One insulating slide moves all four contact bridges of a 400 V contactor, 2.8 mm forwards. 300,000 a year.

Heights run forwards from the rail face, widths from the centre.

- Bridges: 4.3 mm wide, 1.5 mm thick, with a central slot 2.8 × 1.2 mm. At rest their middles are at height 8.6 (at ±5) and 9.4 (at ±13). The inner ones are sprung back, the outer ones forwards; each yields 0.8 mm.
- Bridge springs: 2.9 mm inside, 3.6 mm outside, 5.5 mm long at rest.
- Guides: 4.3 mm slots in 1.4 mm walls at 0 and ±9. In front of height 14.5 the slot at 0 widens to 13.2 mm, which also makes room for the return spring. Rest stops at height 2, at ±9.
- Plunger: head 5 mm across, from 16.3 to 17.8; neck 3 mm; body from 19.4. It may lie 0.3 mm off line.
- Return spring: 10.8 mm inside, seated at 16, 4.5 N.
- Indicator pin: 2.4 mm across, 14.3 to 15.6 left, height 42.6, 1.5 mm below the centre of the upright contactor. Its lever comes from below.
- Side walls at ±16.3 beside the bridges.
- Deck in front of the slide: rear face at height 23, with a notch 6.5 mm wide from 14 left outwards for the arm. Its baffles, 1.2 mm thick at ±10.5, reach back to 19.

The slide insulates live bridges close to their arcs, so it is flame-retardant glass-filled polyester, injection moulded. The mould parts through the middle of the windows and needs no slides.

A plate 4 mm thick runs in the 4.3 mm guide slots. Round each bridge it thickens to 10 mm and has a window 4.5 mm wide, which holds the bridge and its spring. A key 2.6 × 1.0 mm passes through the bridge's slot, stops it from turning and centres one end of the spring. A round peg centres the other end.

The plunger's head slides sideways into a T-slot with 0.3 mm of play, so the carrier's tilt isn't forced on the plunger. The block around the slot is 8.2 × 5 mm and fits inside the return spring.

An arm 1.4 mm thick reaches forwards on the left, and a 2.6 mm slot in it drives the indicator pin. Two short fins stand on the front edge at ±9.

The part in CadQuery (millimetres):

```python
"""Carrier. X is the width, Y the height from the rail face; Z runs along the bridges, downwards in the upright contactor."""

import math
import cadquery as cq

RIB = 1.2
DRAFT = 0.5
ROOT = 0.35  # inside radius among ribs
INNER = 5
OUTER = 13
STROKE, WIPE = 2.8, 0.8
STRIP = 1.5
BAR_Z = 10
CRANK = 4.5
TIP_H = 0.8
BRIDGE_W = 4.3
KEY_W = 1.2
KEY_L = 2.8
NO_BRIDGE = BAR_Z + CRANK - STRIP - 2 * TIP_H - (STROKE - WIPE)
NC_BRIDGE = BAR_Z - CRANK + STRIP + 2 * TIP_H
CARRIER_BACK = 2
CARRIER_TOP = 16
CARRIER_T = 4
CHEEK = 5
CELL_W = 6.3
DIVIDER_X = (INNER + OUTER) / 2
DECK = 23
ARM_X = -14.9
ARM_T = 1.4
ARM_W = 6
NECK_D = 3
KNOB_D = 5
KNOB_H = 1.5
KNOB_PLAY = 0.3
PIVOT_Z = 44
PIVOT_D = 2.4
CONTACT_SPRING = (0.35, 3.6, 4, 6.9, 5.5)  # 1.35 N on a closed NC bridge, 2.1 N on a closed NO bridge
POLES = (-OUTER, -INNER, INNER, OUTER)


def block(xs, y, w, h, z0, z1):
    """A pad or pocket, w x h at z0, that narrows by the draft toward z1."""
    plane = cq.Plane(origin=(0, y, z0), xDir=(1, 0, 0), normal=(0, 0, z1 - z0))
    return (
        cq.Workplane(plane)
        .pushPoints([(x, 0) for x in xs])
        .rect(w, h)
        .extrude(abs(z1 - z0), taper=DRAFT)
    )


def coves(body, where, r):
    """Rounds the inside corners whose middle lies there."""
    solid = body.solids().val()

    def is_inside_corner(edge):
        middle = edge.positionAt(0.5)
        if not where(middle.y):
            return False
        faces = list(edge.ancestors(solid, "Face"))
        if len(faces) != 2:
            return False
        a, b = [face.normalAt(middle) for face in faces]
        return a.getAngle(b) > 0.01 and solid.isInside(middle + (a - b) * 0.001)

    return body.edges().filter(is_inside_corner).fillet(r)


KNOB_Z = CARRIER_TOP + KNOB_PLAY
BODY_Z = CARRIER_TOP + 3.4


def between(xs, w, z0, z1, half):
    return block(xs, (z0 + z1) / 2, w, z1 - z0, 0, half)


def pocket(xs, w, z0, z1, half, web=0):
    grow = 2 * half * math.tan(math.radians(DRAFT))
    return block(xs, (z0 + z1) / 2, w + grow, z1 - z0 + grow, half, web / 2)


fitted, inner, outer = CONTACT_SPRING[4], (-INNER, INNER), (-OUTER, OUTER)
no_seat, no_back = NO_BRIDGE + STRIP / 2, NO_BRIDGE - STRIP / 2 - fitted
nc_seat, nc_back = NC_BRIDGE - STRIP / 2 - WIPE, NC_BRIDGE + STRIP / 2 + fitted

carrier = (
    between([0], 2 * OUTER, CARRIER_BACK, CARRIER_TOP, CARRIER_T / 2)
    .union(between(POLES, CELL_W, CARRIER_BACK, CARRIER_TOP, CHEEK))
    .union(between([0], INNER, nc_back, CARRIER_TOP, CHEEK))
    # T-slot, in which the plunger floats
    .union(between([0], KNOB_D + 3.2, CARRIER_TOP - 0.5, BODY_Z - KNOB_PLAY, KNOB_D / 2))
    .cut(pocket([0], KNOB_D + 2 * KNOB_PLAY, CARRIER_TOP, KNOB_Z + KNOB_H, KNOB_D / 2))
    .cut(pocket([0], NECK_D + 2 * KNOB_PLAY, CARRIER_TOP + 1, BODY_Z, KNOB_D / 2))
    # fins that overlap the deck's baffles
    .union(between([-DIVIDER_X, DIVIDER_X], RIB, CARRIER_TOP - 0.5, DECK - STROKE - 0.2, CARRIER_T / 2))
    # arm that drives the indicator pin
    .union(between([ARM_X], ARM_T, CARRIER_TOP - 0.5, PIVOT_Z + 1.8, ARM_W / 2))
)
for xs, seat, back, spare in (
    (outer, no_seat, no_back, (no_seat + 1.1, nc_back)),
    (inner, nc_seat, nc_back, (no_back, nc_seat - 1.1)),
):
    carrier = carrier.cut(pocket(xs, BRIDGE_W + 0.2, min(seat, back), max(seat, back), CHEEK))
    carrier = carrier.cut(pocket(xs, BRIDGE_W + 0.2, *spare, CHEEK, RIB))

carrier = coves(carrier, lambda y: y < CARRIER_TOP - 0.1 and min(abs(y - no_seat), abs(y - nc_seat)) > 0.1, ROOT)
carrier = coves(carrier, lambda y: y > CARRIER_TOP - 0.1 or min(abs(y - no_seat), abs(y - nc_seat)) < 0.1, 0.2)  # small, so that the bridges lie flat
carrier = carrier.mirror("XY", union=True)

for xs, seat, back in ((outer, no_seat, no_back), (inner, nc_seat, nc_back)):
    way = math.copysign(1, back - seat)
    keys = (  # keys through the bridges
        cq.Workplane(cq.Plane(origin=(0, seat - way * 0.1, 0), xDir=(0, 0, 1), normal=(0, way, 0)))
        .pushPoints([(0, x) for x in xs])
        .slot2D(KEY_L - 0.2, KEY_W - 0.2)
        .extrude(STRIP + WIPE + 0.7)
    )
    studs = (
        cq.Workplane(cq.Plane(origin=(0, back + way * 0.1, 0), xDir=(1, 0, 0), normal=(0, -way, 0)))
        .pushPoints([(x, 0) for x in xs])
        .circle(1.35)
        .extrude(0.9, taper=10)
    )
    carrier = carrier.union(keys).union(studs)

carrier = carrier.cut(block([ARM_X], PIVOT_Z - STROKE / 2, 2 * ARM_T, PIVOT_D + 0.2, ARM_W / 2, 0))

result = carrier
```
